This lower half of a drone's motor housing cools the speed controller and helps to clamp the arm. Measured outward from the rotor's axis and down from the tube's plane: the 30 mm tube lies from −97 to −52 mm, with a 3.1 mm hole in its underside at −68 mm that fixes its angle; the controller, 56 x 34 mm, is centred at −2 mm with its underside at 9 mm. The upper half has clearance holes for M3 at (−86, ±20) and (−77, ±20), M3 threads at (14, ±24), and a rain hood to 49 mm. Between the halves lies a 1 mm gasket in a 0.8 mm gap, half of it on each side of the tube's plane. Under that hood a lens with a 24 x 7.6 mm neck faces outward, held by M2 screws at ±15.5 mm. The arm flies level, is stored with its outer end down, and must drain both ways. Rotor thrust is 120 N; 1,600 a year.

Heat has to leave through the floor, so the controller is bedded straight on metal: die-cast A380, 2.5 mm thick, with 19 cross fins 4.5 mm high outside. Casting makes the fins for nothing, given draft and an open side at the tube's plane.

The two ears at the tube are 6.6 mm thick and tapped M3, so the clamp screws need no nuts. Three gussets on each run out to its tip. A 2.97 mm hole at −68 mm takes a pressed dowel that enters the tube and keeps the rotor upright.

There are three 2 mm drains. One lies behind the controller at −35 mm, in a nub that drips below the fins, for the level arm. Another is at 40 mm, the lowest end of the folded arm, where a lengthwise fin ends. These two alone don't empty the level arm: the hole at −35 mm opens 9 mm down, but the cable funnel falls to 13.5 mm at the tube's end, so water up to 4.5 mm deep would stand there and run into the tube. The third drain therefore goes through the sleeve's underside at −51.5 mm. It reaches 0.5 mm under the tube's end, because the floor of the tube, whose wall is 1 mm, lies 14 mm down; a hole wholly beyond the tube would leave up to 0.5 mm of water in it.

The lens's notch is open at the top, and its sides lean 4 degrees, so the die can shut there without a slide. Two inner bosses give the M2 screws 5 mm of thread.

The part in CadQuery (millimetres):

```python
"""Pod bottom, drawn upside down: X points outward from the rotor's axis, Z down from the tube's plane."""

import cadquery as cq
from math import asin, atan2, cos, degrees, hypot, radians, sin, sqrt, tan

ARM_D = 30
CLEAR = {2: 2.4, 2.5: 2.9, 3: 3.4, 4: 4.5}
PITCH = {2: 0.4, 2.5: 0.45, 3: 0.5, 4: 0.7}
LEAD_IN = 0.5
PIN_HOLE = 2.97
CLAMP_GAP = 0.4
DRAIN_D = 2
POD_R, POD_H, POD_WALL, POD_DRAFT, NOSE_X, NOSE_HALF = 35, 11.5, 2.5, 2, 44, 20
POD_MOUTH, POD_STOP, POD_SLEEVE_R, POD_CONE_X = -97, -52, 18, -33
RIB_PITCH, RIB_H, RIBS, FIN_H, FIN_START, FINS = 4.5, 1.5, 10, 4.5, -42, 19
POD_CLAMPS = [(x, y) for x in (-86, -77) for y in (20, -20)]
POD_EAR, POD_EAR_L, POD_EAR_HALF, POD_DOWEL_X = 7, 22.4, 23.5, -68
POD_GUSSET, POD_POCKET, POD_POCKET_R = 2.8, 7, 0.7  # each screw sits in a pocket between two gussets
NUB_X, NUB_D, NUB_Z = FIN_START + 1.5 * RIB_PITCH, 6, 19  # the drain of the spread arm
KEEL_FIN, NOSE_DRAIN_X = 4.4, 40  # the fin along the middle ends in the drain of the folded arm
TUBE_DRAIN_X = POD_STOP - 0.5 + DRAIN_D / 2  # reaches under the tube's end, to empty the cable funnel and the tube
POD_SCREWS, POD_SCREW_SEAT, POD_SPOT, POD_PAD_D = [(14, 24), (14, -24)], 5, 6, 7
LENS_NECK = (24, 7.6, 4)
LENS_SCREW_Y, LENS_THREAD, LENS_DRILL, LENS_BOSS = 15.5, 5, 6, (8, 5)


def bore(points, z, d, depth):
    """Round holes upward from that height, as a tool to cut with."""
    return cq.Workplane("XY", origin=(0, 0, z)).pushPoints(points).circle(d / 2).extrude(depth)


def rounded(length, width):
    """A rectangle with corners of radius 1."""
    return cq.Sketch().rect(length, width).vertices().fillet(1)


def turn(x, y, angle):
    c, s = cos(radians(angle)), sin(radians(angle))
    return x * c - y * s, x * s + y * c


def pod_plan(inset):
    r, tail = POD_R - inset, (POD_STOP + inset, POD_SLEEVE_R - 1 - inset)
    touch = turn(r, 0, degrees(atan2(tail[1], tail[0])) - 90 + degrees(asin(r / hypot(*tail))))
    nose, side = NOSE_X - inset, NOSE_HALF - inset
    neck, corner = 6 + inset, 3.7 - inset  # the radii where the nose leaves the circle, and at its tip
    neck_x = sqrt((r + neck) ** 2 - (side + neck) ** 2)
    leave = (neck_x * r / (r + neck), (side + neck) * r / (r + neck))
    return (
        cq.Workplane("XY")
        .moveTo(*tail)
        .lineTo(*touch)
        .threePointArc((0, r), leave)
        .tangentArcPoint((neck_x, side), relative=False)
        .lineTo(nose - corner, side)
        .tangentArcPoint((nose, side - corner), relative=False)
        .lineTo(nose, corner - side)
        .tangentArcPoint((nose - corner, -side), relative=False)
        .lineTo(neck_x, -side)
        .tangentArcPoint((leave[0], -leave[1]), relative=False)
        .threePointArc((0, -r), (touch[0], -touch[1]))
        .lineTo(tail[0], -tail[1])
        .close()
    )


def half_round(points):
    """The upper half of a body turned about X from (x, radius) points."""
    return cq.Workplane("XY").polyline(points).close().revolve(180, (0, 0, 0), (1, 0, 0))


def pod_room():
    """The inside of a pod half: tube seat, cable funnel and controller bay."""
    bay = pod_plan(POD_WALL).extrude(POD_H - POD_WALL, taper=POD_DRAFT + 1).faces(">Z").edges().fillet(0.6)
    return bay.union(half_round([(POD_MOUTH, 0), (POD_MOUTH, ARM_D / 2 + LEAD_IN), (POD_MOUTH + LEAD_IN, ARM_D / 2), (POD_STOP, ARM_D / 2),
                                 (POD_STOP + 0.1, 13.5), (POD_CONE_X, 7.5), (POD_CONE_X, 0)]))


def fin_reach(x):
    """A cooling fin ends short of the pod's rim, and of its screws."""
    if abs(x - POD_SCREWS[0][0]) < RIB_PITCH:
        return POD_SCREWS[0][1] - 4
    if x < -12:
        return 0.4 * x + 34
    return max(sqrt(max((POD_R - 3) ** 2 - (abs(x) + 1) ** 2, 0)), NOSE_HALF - 3)


def upright(x, width, height, angle):
    """A trapezoid that stands on the XY plane, square to X, ready to extrude."""
    foot, top = width / 2, width / 2 - height / tan(radians(angle))
    return cq.Workplane("YZ", origin=(x, 0, 0)).polyline([(-foot, 0), (foot, 0), (top, height), (-top, height)]).close()


def lamp_window():
    """The notch for the lens in the lower half's nose; its sides lean 4 degrees, for the die's shut-off."""
    wide, high, _ = LENS_NECK
    return upright(NOSE_X - POD_WALL - 1.5, wide + 1.4, CLAMP_GAP + high + 0.2, 86).extrude(POD_WALL + 2.5)


def pod_shoulder(reach, r, outline):
    """A slope from the top of each ear, that far out, up to that radius of the sleeve, within a drafted outline."""
    tip = (reach, POD_EAR)
    half = [(reach, 0), tip, turn(r, 0, degrees(atan2(POD_EAR, reach)) + 90 - degrees(asin(r / hypot(*tip))))]
    return (
        cq.Workplane("YZ", origin=(POD_MOUTH, 0, 0))
        .polyline(half + [(-y, z) for y, z in reversed(half)])
        .close()
        .extrude(POD_STOP - POD_MOUTH)
        .intersect(outline)
    )


def pod_ears():
    """The clamp's ears, blended into the sleeve; three of its ribs run out to their tips as gussets. The screws take 0.5 N m."""
    middle = ((POD_CLAMPS[0][0] + POD_CLAMPS[-1][0]) / 2, 0, 0)
    plate = cq.Workplane("XY", origin=middle).placeSketch(rounded(POD_EAR_L, 2 * POD_EAR_HALF))
    gusset = cq.Workplane("XY", origin=middle).rect(POD_GUSSET, 2 * POD_EAR_HALF)
    blend = pod_shoulder(POD_EAR_HALF - 2.5, POD_SLEEVE_R - 0.1, plate.extrude(POD_SLEEVE_R, taper=POD_DRAFT))
    rib = pod_shoulder(POD_EAR_HALF - 0.6, POD_SLEEVE_R + RIB_H - 0.1, gusset.extrude(POD_SLEEVE_R, taper=POD_DRAFT))
    ears = plate.extrude(POD_EAR, taper=POD_DRAFT).union(blend)
    for x in (-2 * RIB_PITCH, 0, 2 * RIB_PITCH):
        ears = ears.union(rib.translate((x, 0, 0)))
    return ears


def pod_pocket(x, y):
    return (
        cq.Workplane("XY", origin=(x, 1.5 * y, POD_EAR))
        .slot2D(abs(y) + POD_POCKET, POD_POCKET, 90)
        .extrude(POD_SLEEVE_R, taper=-1.5)
        .faces("<Z")
        .edges()
        .fillet(POD_POCKET_R)
    )


def pod_half():
    """A die-cast half with its open side down: ribbed sleeve, round body and nose."""
    ribs = [POD_MOUTH + 2 + RIB_PITCH * k for k in range(RIBS)]
    half = pod_plan(0).extrude(POD_H, taper=POD_DRAFT).faces(">Z").edges().fillet(1.5)
    half = half.union(half_round([(POD_MOUTH, 0), (POD_MOUTH + 0.6, POD_SLEEVE_R), (POD_STOP + 2, POD_SLEEVE_R), (POD_CONE_X, POD_H - 0.5), (POD_CONE_X, 0)]))
    flanks = upright(POD_MOUTH, 2 * POD_SLEEVE_R + 1, 25, 85).extrude(-POD_MOUTH)
    for x in ribs:
        rib = half_round([(x - 1.4, POD_SLEEVE_R - 1), (x - 0.7, POD_SLEEVE_R + RIB_H), (x + 0.7, POD_SLEEVE_R + RIB_H), (x + 1.4, POD_SLEEVE_R - 1)])
        half = half.union(rib.intersect(flanks))
    spine = (  # smooth spine
        cq.Workplane("XY", origin=((ribs[0] + ribs[-1]) / 2 + 0.5, 0, ARM_D / 2))
        .placeSketch(rounded(ribs[-1] - ribs[0] + 1, 12))
        .extrude(POD_SLEEVE_R + RIB_H + 0.2 - ARM_D / 2, taper=5)
    )
    half = half.union(spine).union(pod_ears())
    for x, y in POD_CLAMPS:
        half = half.cut(pod_pocket(x, y))
    half = half.cut(pod_room())
    for x, y in POD_SCREWS:
        half = half.union(
            cq.Workplane("XY", origin=(x * 1.03, y * 1.03, POD_H - POD_WALL + 0.5))
            .slot2D(0.06 * hypot(x, y) + 9.5, 9.5, degrees(atan2(y, x)))
            .extrude(POD_WALL - POD_H - 0.5, taper=POD_DRAFT)
        )
    half = half.cut(cq.Workplane("XY").box(400, 200, 2 * CLAMP_GAP))  # the gasket's gap, which the clamp screws close on the tube
    return half.union(bore(POD_SCREWS, 0, POD_PAD_D, CLAMP_GAP))  # stops for the gasket


def pod_fins():
    """The cooling fins, drafted as one with the fin along the middle."""
    base = POD_H - 1.5
    plan = (
        cq.Workplane("XY", origin=((NUB_X + NOSE_DRAIN_X) / 2, 0, base))
        .slot2D(NOSE_DRAIN_X - NUB_X + KEEL_FIN, KEEL_FIN)
        .extrude(1)
    )
    for x in [FIN_START + RIB_PITCH * k for k in range(FINS)]:
        plan = plan.union(cq.Workplane("XY", origin=(x, 0, base)).placeSketch(rounded(2.4, 2 * fin_reach(x))).extrude(1))
    return plan.faces(">Z").wires().toPending().extrude(FIN_H + 0.5, combine=False, taper=4)


def pod_bottom_casting():
    nub = cq.Workplane("XY", origin=(NUB_X, 0, POD_H - 0.5)).circle(NUB_D / 2).extrude(NUB_Z - POD_H + 0.5, taper=POD_DRAFT)
    bosses = (  # bosses for the lens screws
        cq.Workplane("XY", origin=(NOSE_X - LENS_BOSS[0] / 2 - 1, 0, POD_H - POD_WALL + 0.5))
        .rarray(1, 2 * LENS_SCREW_Y + 1, 1, 2)
        .placeSketch(rounded(*LENS_BOSS))
        .extrude(CLAMP_GAP + POD_WALL - POD_H - 0.5, taper=1)
    )
    return pod_fins().union(nub).union(pod_half()).union(bosses).cut(lamp_window())


lean, seat = radians(POD_DRAFT), CLAMP_GAP + LENS_NECK[1] / 2
NOSE = cq.Plane(  # the lens's seat on the lower half, its normal pointing into the nose
    origin=(NOSE_X - seat * sin(lean), 0, seat * cos(lean)), xDir=(0, 1, 0), normal=(-cos(lean), 0, -sin(lean))
)
LENS_SCREWS = [(LENS_SCREW_Y, 0), (-LENS_SCREW_Y, 0)]

bottom = (
    pod_bottom_casting()
    .cut(bore(POD_CLAMPS, 0, 3, POD_EAR))
    .cut(bore(POD_SCREWS, 0, CLEAR[3], POD_SCREW_SEAT))
    .cut(bore(POD_SCREWS, POD_SCREW_SEAT, POD_SPOT, POD_H + FIN_H))
    .cut(bore([(POD_DOWEL_X, 0)], 0, PIN_HOLE, ARM_D))
    .cut(bore([(x, 0) for x in (TUBE_DRAIN_X, NUB_X, NOSE_DRAIN_X)], 0, DRAIN_D, NUB_Z))
    .cut(cq.Workplane(NOSE).pushPoints(LENS_SCREWS).circle(1).extrude(LENS_THREAD))
    .cut(cq.Workplane(NOSE).pushPoints(LENS_SCREWS).circle((2 - PITCH[2]) / 2).extrude(LENS_DRILL))
)

result = bottom
```
